In a 38 kV indoor breaker, each live pole stands off the earthed frame on two horizontal insulators. One design is needed for all six places, 900 a year.

- Frame plate and pole casting: parallel faces 345 mm apart.
- Fixing at each end: an M16 bolt on the axis, into a brass insert 30 mm across and 40 mm long, with a waist of 24 mm.
- Voltage: 150 kV impulse, 80 kV for one minute. Keep at least 320 mm of open air.
- Air may carry dust and some damp.
- Pull: 3.9 kN at each closing (2.6 kN from a rod, levered 1.5 times).
- Sideways: 0.8 kN in a 56 kA short circuit, acting 135 mm beyond the live end. Neighbouring poles repel with 2 x 10⁻⁷ x 56,000²/0.381 = 1.6 kN/m, and each insulator holds about half a metre of conductor.
- Free room: 80 mm all round the axis.

Voltage sets the length, and the short circuit sets the thickness. The 345 mm between the faces gives more than the 320 mm of air asked for. A smooth rod of that length would offer dust and damp a surface path hardly longer, so eleven sheds, 100 mm across at a pitch of 26 mm, stretch it to about 600 mm, or 16 mm for each kilovolt.

The core is 68 mm across. In a short circuit it bends most just behind the frame end's flange: 0.8 kN x 453 mm = 362 N m, which makes about 12 MPa in the section round the insert. The 3.9 kN pull adds little more than 1 MPa. Each end widens to 80 mm for a steadier seat.

Epoxy is cast round both brass inserts, so they need no cementing afterwards. Casting under vacuum draws out air bubbles, in which discharges would start at this voltage. The sheds' flanks slope and their edges are rounded, which helps the piece out of its mould.

The model, in CadQuery:

```python
"""Pole insulator."""

import math
import cadquery as cq

INSULATOR_LENGTH = 345

length, core, r = INSULATOR_LENGTH, 34, 50

# corners (r, z) or (r, z, radius)
end = [(0, 40), (15, 40), (15, 26), (12, 24), (12, 16), (15, 14), (15, 0), (40, 0, 2), (40, 22, 3), (core, 26, 3)]
profile = list(end)
for z in (length / 2 + 26 * k for k in range(-5, 6)):
    profile += [(core, z - 6, 4), (r, z - 3, 2.5), (r, z + 3, 2.5), (core, z + 6, 4)]
profile += [(p[0], length - p[1], *p[2:]) for p in reversed(end)]

points = [p[:2] for p in profile]
sketch = cq.Sketch().polygon([*points, points[0]])
for radius in sorted({p[2] for p in profile if len(p) > 2}):
    corners = [p[:2] for p in profile if p[2:] == (radius,)]
    sketch = (
        sketch.vertices()
        .filter(lambda v: any(math.dist(c, (v.X, v.Y)) < 1e-4 for c in corners))
        .fillet(radius)
        .reset()
    )

result = cq.Workplane("XZ").placeSketch(sketch).revolve(360, (0, 0, 0), (0, 1, 0))
```
